Behind a drone's tail panel hangs a control flap, and this web closes the panel ahead of it and carries the flap's hinge lugs. Measure along the hinge from the flap's control horn. The slot cut in the skins for the flap runs from -2.5 to 323.5 mm, its front edge is 4.5 mm ahead of the hinge, and the panel's printed tip begins at 330 mm. The lugs are 2 mm thick with tenons 4 mm high, centred at -2.4 and 323.4 mm. Their eyes hold the hinge rod 9 mm behind the web's middle. The skins' inner faces are 11.3 mm apart at 8 mm ahead of the hinge and 11.7 mm at 10 mm ahead. The flap swings ±25° and pulls with about 3.5 N in all. It reaches 40 mm behind the hinge, and its pushrod holds the horn 16 mm below the hinge. Two an aircraft, 300 a year; the tail sees rain and 55 °C.

The flap's pull puts under 2 N on each lug. The pushrod's force goes almost wholly into the inner lug, 2.4 mm from the horn. With the air's pull taken as far back as mid-flap, it is 3.5 x 20 / (16 x cos 25°) = 4.8 N, so that lug takes under 7 N. That is still little, so the web is there to close the panel and to place the hinge. Plywood 2 mm thick is enough, and one routed outline does both. Bare wood won't do, though, since rain gets in at the flap's slot: the plywood has waterproof glue, and both faces and both ends get a coat of epoxy once the lugs are in. The long edges stay bare for the bond to the skins, which seals them.

It is a plain strip 348.5 mm long, from -20 to 328.5 mm. It reaches 17.5 mm past the inner end of the slot and 5 mm past the outer end, so a tear that starts at a corner of the slot and runs forward meets skin bonded to wood after 3.5 mm. It stops 1.5 mm short of the tip.

The height is about 11.1 mm. That suits the skins where they are closest, at the web's rear face, and leaves a thin bond line above and below.

Two windows, 2.2 mm wide and 4.2 mm high, take the lugs' tenons with 0.2 mm of play. Because both are cut in one piece, the spacing of the lugs along the hinge comes from the router and not from assembly. More than 3 mm of wood stays above and below each window.

Plain windows couldn't be routed to fit: a 1 mm cutter leaves a radius of 0.5 mm in each corner, and the square tenons clear no more than 0.3 mm. So each corner has a relief, where the 1 mm cutter runs on 0.5 mm past the window's side. It runs along the hinge, and so takes no wood from above or below. The glue that holds the lugs must also fill the reliefs, or rain would get through beside the tenons.

The part in CadQuery (millimetres):

```python
"""Ruddervator web."""

import math
import cadquery as cq

SLOT_PLAY = 0.2  # of a tenon in its slot
THIN = 2  # waterproof plywood, coated with epoxy once the lugs are in
CUTTER = 1  # the router's, diameter
TAIL_BACK = ((0, 0), (0, 0.045), (0.2, 0.073), (0.4, 0.0705), (0.6, 0.047))
TAIL_BELLY = tuple((u, -h) for u, h in TAIL_BACK)
TAIL_FOIL = (TAIL_BACK, TAIL_BELLY, -2)
TAIL_ROOT = (1734, 339, 254)
TAIL_GAIN = (0.075, 0.178, -0.32)
TAIL_BLEND = 60
FLAP_CHORD = 40
WEB_AT = 49
RUDDERVATOR = dict(start=112, length=322, end_gap=0.4)


def sin(angle):
    return math.sin(math.radians(angle))


def cos(angle):
    return math.cos(math.radians(angle))


def spread(a, b, count):
    return [a + (b - a) * k / (count - 1) for k in range(count)]


def through(rows, s):
    """The row at station s, on curves that pass through the given rows and never overshoot them."""
    k = min(max(sum(r[0] <= s for r in rows) - 1, 0), len(rows) - 2)
    rate = lambda i: [(v - u) / (rows[i + 1][0] - rows[i][0]) for u, v in zip(rows[i][1:], rows[i + 1][1:])]
    slope = lambda i: [2 * p * q / (p + q) if p * q > 0 else 0 for p, q in zip(rate(max(i - 1, 0)), rate(min(i, len(rows) - 2)))]
    h = rows[k + 1][0] - rows[k][0]
    t = (s - rows[k][0]) / h
    if not 0 <= t <= 1:
        return [a + t * h * p for a, p in zip(rows[k][1:], rate(k))]
    return [(1 + 2 * t) * (1 - t) ** 2 * a + t * (1 - t) ** 2 * h * p + t * t * (3 - 2 * t) * b + t * t * (t - 1) * h * q
            for a, b, p, q in zip(rows[k][1:], rows[k + 1][1:], slope(k), slope(k + 1))]


def bezier(points, t):
    while len(points) > 1:
        points = [(a + (c - a) * t, b + (d - b) * t) for (a, b), (c, d) in zip(points, points[1:])]
    return points[0]


def foil_point(control, chord, grow, t):
    """On the curved part of one side of an aerofoil, grown outward: aft of the trailing edge, and up."""
    (u, h), (u0, h0), (u1, h1) = bezier(control, t), bezier(control[:-1], t), bezier(control[1:], t)
    out = grow * math.copysign(1, control[1][1]) / math.hypot(u1 - u0, h1 - h0)
    return ((u - 1) * chord - out * (h1 - h0), h * chord + out * (u1 - u0))


def foil_side(control, chord, grow):
    """One side of an aerofoil, to the trailing edge."""
    points = [foil_point(control, chord, grow, t) for t in spread(0, 1, 15)]
    (d, h), slope = points[-1], control[-1][1] / (1 - control[-1][0])
    step, rest = d - points[-2][0], -d
    ahead = [rest * t ** max(1, math.log(rest / step, 6)) for t in spread(0, 1, 7)[1:]]
    return points + [(d + a, h - slope * a) for a in ahead]


def on_station(station, foil, point):
    (x, y, z, _), (d, h) = station, point
    up = h * cos(foil[2]) - d * sin(foil[2])
    return cq.Vector(x, y + d * cos(foil[2]) + h * sin(foil[2]), z + up)


def foil_height(control, chord, d, grow):
    return through(foil_side(control, chord, grow), d)[0]


def skin_point(station, foil, side, d, grow):
    """On the back (side 1) or belly (-1) of a station, d aft of the trailing edge."""
    return on_station(station, foil, (d, foil_height(foil[side < 0], station[3], d, grow)))


def middle_point(station, foil, d):
    return (skin_point(station, foil, 1, d, 0) + skin_point(station, foil, -1, d, 0)) * 0.5


def tail_at(x):
    out = abs(x) if abs(x) > TAIL_BLEND else (x * x / TAIL_BLEND + TAIL_BLEND) / 2
    return (x, *(a + b * out for a, b in zip(TAIL_ROOT, TAIL_GAIN)))


def hinge(edge, further, ahead):
    """x along the hinge from the horn, y toward the trailing edge; the servo lies on the side of -z."""
    x = (further - edge).normalized()
    z = x.cross(edge - ahead).normalized()
    return cq.Plane(edge - z.cross(x) * FLAP_CHORD, x, z)


def foil_hinge(at, foil, x):
    return hinge(cq.Vector(*at(x)[:3]), cq.Vector(*at(x + 100)[:3]), middle_point(at(x), foil, -FLAP_CHORD))


def lug_stations(surface):
    return (-THIN - surface["end_gap"], surface["length"] + surface["end_gap"] + THIN / 2)


def window(x, y):
    """For a square tenon: at each corner the cutter runs on past the window's side, along x."""
    (x0, x1), (y0, y1), r = x, y, CUTTER / 2
    return (
        cq.Workplane("XY")
        .moveTo(x0, y0)
        .lineTo(x1, y0)
        .threePointArc((x1 + r, y0 + r), (x1, y0 + 2 * r))
        .lineTo(x1, y1 - 2 * r)
        .threePointArc((x1 + r, y1 - r), (x1, y1))
        .lineTo(x0, y1)
        .threePointArc((x0 - r, y1 - r), (x0, y1 - 2 * r))
        .lineTo(x0, y0 + 2 * r)
        .threePointArc((x0 - r, y0 + r), (x0, y0))
        .close()
        .extrude(THIN, both=True)
    )


def about(centre, size):
    return (centre - size / 2, centre + size / 2)


def rear_web(surface, span, half):
    """The web ahead of a control surface, from span[0] to span[1] along its hinge; half(x) is its half height."""
    edge = [(x, half(x)) for x in spread(*span, 7)]
    web = (
        cq.Workplane("XY", origin=(0, 0, -THIN / 2))
        .polyline(edge + [(x, -h) for x, h in edge[::-1]])
        .close()
        .extrude(THIN)
    )
    for x in lug_stations(surface):
        web = web.cut(window(about(x, THIN + SLOT_PLAY), about(0, 4 + SLOT_PLAY)))
    return web


HINGE = foil_hinge(tail_at, TAIL_FOIL, RUDDERVATOR["start"])
x = lambda s: HINGE.toWorldCoords((s, FLAP_CHORD - WEB_AT, 0)).x

result = rear_web(RUDDERVATOR, (-20, RUDDERVATOR["length"] + 6.5), lambda s: foil_height(TAIL_BACK, tail_at(x(s))[3], 1 - WEB_AT, -0.08))
```
